Two of these feet, facing each other, hold a switch box of about 1 kg over the shaft of a valve actuator.

Datum: the actuator's top face and the shaft's axis.
- Actuator: M5 threads 40 mm out from the axis, at ±15 mm along the foot.
- Box bracket: a channel 54 mm wide outside and 48 mm long, standing between the two feet, with M5 nuts in its sides at ±17 mm, 23 mm up.
- The switch box is 113 mm across, stands 35 mm above the actuator (51 mm over the post's screws) and covers the actuator's screws, yet must come off without disturbing the feet.
- On one side the flat foot of a post, 4 mm thick, lies on top from 32 mm outward and shares the screws.
- The box's shaft must stay in line with the actuator's.
- Hosed-down rooms, some vibration from the pipe.
- 6,000 a year.

An angle is all that is needed: one leg on the actuator, one against the channel. At 6,000 a year, 2 mm S235 cut by laser and bent once needs no tool of its own, and painting keeps it from rusting. A 1 kg box hardly loads it.

The upright's inner face stands 27 mm from the axis, against the 54 mm channel, and rises 31 mm, past the side screws at 23 mm. The flat leg runs out to 56 mm and turns away from the shaft. The feet are therefore put on first, from above, with their screws left slack, and the box follows; later it lifts off by the side screws alone.

The bend has a 2 mm inside radius and ends 31 mm out, so the post's foot lies flat from 32 mm. All four holes are 5.5 mm: the play lets the box's shaft be lined up before tightening. Across the feet only the actuator's screws give play, 0.25 mm each way; it also lets the painted channel in between uprights that stand just its own 54 mm apart. So the side screws are tightened first, then the actuator's screws, from the side with a 4 mm hex key, whose 25 mm short arm goes in under the box: above the 5 mm screw heads it needs 32 mm over the actuator, and 36 mm on the post's side, where the box leaves 51 mm. The foot is 48 mm long, like the channel.

CAD program (FreeCAD, mm):

```python
"""Bracket foot."""

import math

import FreeCAD as App
import Part
from FreeCAD import Vector

UP = Vector(0, 0, 1)
PLUS_X = Vector(1, 0, 0)
TOP_X, TOP_Y = 40, 15  # VDI/VDE 3845, M5 at 80 x 30
SHEET_T = 2
BRACKET_Y = 24
LEG_X = 27
SIDE_Y = 17
SIDE_Z = 23
FOOT_X = 56
FOOT_H = 31
HOLE_D = 5.5


def bent_sheet():
    """An L of sheet in XZ, bent at an inside radius of one thickness."""
    bend = 2 * SHEET_T  # outside radius
    bend_x = LEG_X + bend

    def point(x, z):
        return Vector(x, -BRACKET_Y, z)

    def bend_middle(radius):
        return point(bend_x - radius * math.sqrt(0.5), bend - radius * math.sqrt(0.5))

    a = point(LEG_X, FOOT_H)
    b = point(LEG_X, bend)
    c = point(bend_x, 0)
    d = point(FOOT_X, 0)
    e = point(FOOT_X, SHEET_T)
    f = point(bend_x, SHEET_T)
    g = point(LEG_X + SHEET_T, bend)
    h = point(LEG_X + SHEET_T, FOOT_H)
    section = [
        Part.LineSegment(a, b),
        Part.Arc(b, bend_middle(bend), c),
        Part.LineSegment(c, d),
        Part.LineSegment(d, e),
        Part.LineSegment(e, f),
        Part.Arc(f, bend_middle(SHEET_T), g),
        Part.LineSegment(g, h),
        Part.LineSegment(h, a),
    ]
    wire = Part.Wire([curve.toShape() for curve in section])
    return Part.Face(wire).extrude(Vector(0, 2 * BRACKET_Y, 0))


holes = []
for s in (1, -1):
    holes.append(Part.makeCylinder(HOLE_D / 2, SHEET_T, Vector(TOP_X, s * TOP_Y, 0), UP))
    holes.append(Part.makeCylinder(HOLE_D / 2, SHEET_T, Vector(LEG_X, s * SIDE_Y, SIDE_Z), PLUS_X))

foot = bent_sheet().cut(holes)

result = foot
Part.show(result)
```
